- Job: hold the fixed end of a lifting chain, and allow its length to be set so that two chains pull evenly.
- Datum: the top of a level steel plate, 12 mm thick, with an 11 mm hole for this part. There is free room below.
- The chain's end pin, 4.45 mm in diameter, lies across the hole's axis, 48 mm above the datum when set.
- The end link straddles this part with 11.4 mm between its plates. The plates crank inward from 6.1 mm above the pin.
- Pull: 3.3 kN upward at the overload setting, repeated at each lift.
- The setting must not work loose.
- 3,000 a year; indoor use.

Adjustment and a straight pull suggest a threaded stud with an eye. It is turned from C45 and zinc-plated. The M10 thread runs over about the lower 70 mm, so a nut can clamp from each side of the plate. At the given setting, 20 mm of thread stands below the plate: enough for a full nut, with some left for adjustment. The pull gives 3,300 / 58 mm² = 57 MPa in the thread.

The head is only 11 mm in diameter, to fit the link with 0.4 mm of play. A 5 mm cross hole takes the pin and lets the link swing. Beside that hole about 42 mm² is left, so the stress is 79 MPa; this is the weakest section.

The tip ends 5.8 mm beyond the pin's centre, just short of where the link's plates close in.

CAD program (CadQuery, mm):

```python
"""Chain anchor, upright, with z = 0 at its lower end. At the given setting the plate's top is at z = 32."""

import cadquery as cq

CHAIN_EYE = 5.8
ANCHOR_EYE = 80
ANCHOR_HOLE = 5

top = ANCHOR_EYE + CHAIN_EYE

# (diameter, z) corners
profile = [(0, 0), (8, 0), (10, 1), (10, ANCHOR_EYE - 8), (11, ANCHOR_EYE - 7), (11, top - 1), (9, top), (0, top)]  # M10

hole = cq.Workplane("XZ", origin=(0, 0, ANCHOR_EYE)).circle(ANCHOR_HOLE / 2).extrude(6, both=True)

result = (
    cq.Workplane("XZ")
    .polyline([(d / 2, z) for d, z in profile])
    .close()
    .revolve(360, (0, 0, 0), (0, 1, 0))
    .cut(hole)
)
```
